A rigid coupling joins a motor's shaft to a driven shaft. This middle piece centres the driven side on the hub and holds the hub on the motor's shaft. Datum: the hub's end face.
- Hub: bore 22, 46 outside; three M5 threads on a 36 circle at 0°, 120° and 240°
- Motor shaft: ends 17 inside the hub, tapped M5, 12 deep; its screw pulls the hub against a shoulder
- Two 4 mm dowels on the same circle at 30° and 210° stand 14 out of the hub and need at least 5 in the driven collar
- Driven collar: 53 outside, with a pilot 26.96 across and 2 long; three M5 screws run from it into the hub
- The shaft screw's head must stay below that pilot
- Torque 23.3 N m, 3000 rpm, coolant spray; 20,000 a year

It is a round piece with features on both faces, turned from 6061-T6 bar in two chuckings, then drilled and reamed.

The dowels carry the torque from hub to collar, 647 N each, so this ring only has to locate and clamp. A disc 8 mm thick leaves 6 mm of dowel in the collar. Its dowel holes are 4.03 and its screw holes 5.5.

A spigot, 21.96 across and 6 long, centres it in the hub's bore. On the other face a recess of 27, 2.2 deep, takes the collar's pilot.

The shaft screw sinks through the middle: its seat lies 2 mm below the hub's face, on a floor 4 mm thick. With a 1.6 mm spring washer, an M5 × 25 screw holds 8.4 mm of thread in the shaft, and its head stays 1.2 mm under the recess.

The part in build123d (millimetres):

```python
"""Coupling ring."""

import math
from build123d import *

LEAD_IN = 0.5
SLIP = 0.04  # play of spigots and pilots, off the male part
DOWEL_PLAY = 0.03
CLEAR = {3: 3.4, 4: 4.5, 5: 5.5, 6: 6.6, 8: 9}
SHAFT_D = 22
COUPLING_D = 53
COUPLING_RING_T = 8
COUPLING_PCD, COUPLING_PILOT, COUPLING_PILOT_L, COUPLING_SPIGOT_L, COUPLING_SINK = 36, 27, 2, 6, 9.5
COUPLING_ANGLES = (0, 120, 240)
END_SCREW_SEAT = -2
DOWEL_D = 4
DOWEL_ANGLES = (30, 210)
DOWEL_FREE = DOWEL_D + DOWEL_PLAY


def polar(r, angle):
    return r * math.cos(math.radians(angle)), r * math.sin(math.radians(angle))


def on_circle(pcd, angles):
    return [polar(pcd / 2, a) for a in angles]


def outline(points, plane=Plane.XY):
    """A closed sketch through (x, y) or (x, y, corner radius)."""
    with BuildSketch(plane) as shape:
        with BuildLine():
            Polyline([p[:2] for p in points], close=True)
        make_face()
        for radius in sorted({p[2] for p in points if len(p) > 2}):
            corners = [p[:2] for p in points if p[2:] == (radius,)]
            fillet([v for v in shape.vertices() if any(math.dist((v.X, v.Y), c) < 1e-5 for c in corners)], radius)
    return shape.sketch


def half_section(points):
    """The half section of a round piece through (diameter, z) or (diameter, z, corner radius)."""
    return outline([(p[0] / 2, *p[1:]) for p in points], Plane.XZ)


COUPLING_HOLES, DOWEL_HOLES = on_circle(COUPLING_PCD, COUPLING_ANGLES), on_circle(COUPLING_PCD, DOWEL_ANGLES)
RING_OUTSIDE = [(SHAFT_D - SLIP - 2 * LEAD_IN, -COUPLING_SPIGOT_L), (SHAFT_D - SLIP, LEAD_IN - COUPLING_SPIGOT_L), (SHAFT_D - SLIP, 0), (COUPLING_D - 2 * LEAD_IN, 0),
                (COUPLING_D, LEAD_IN), (COUPLING_D, COUPLING_RING_T - LEAD_IN), (COUPLING_D - 2 * LEAD_IN, COUPLING_RING_T)]
RING_INSIDE = [(COUPLING_PILOT + 2 * LEAD_IN, COUPLING_RING_T), (COUPLING_PILOT, COUPLING_RING_T - LEAD_IN), (COUPLING_PILOT, COUPLING_RING_T - COUPLING_PILOT_L - 0.2),
               (COUPLING_SINK, COUPLING_RING_T - COUPLING_PILOT_L - 0.2), (COUPLING_SINK, END_SCREW_SEAT), (CLEAR[5], END_SCREW_SEAT)]

with BuildPart() as ring:
    revolve(half_section([*RING_OUTSIDE, *RING_INSIDE, (CLEAR[5], -COUPLING_SPIGOT_L)]), Axis.Z)
    with Locations(COUPLING_HOLES):
        Hole(CLEAR[5] / 2)
    with Locations(DOWEL_HOLES):
        Hole(DOWEL_FREE / 2)

result = ring.part
```
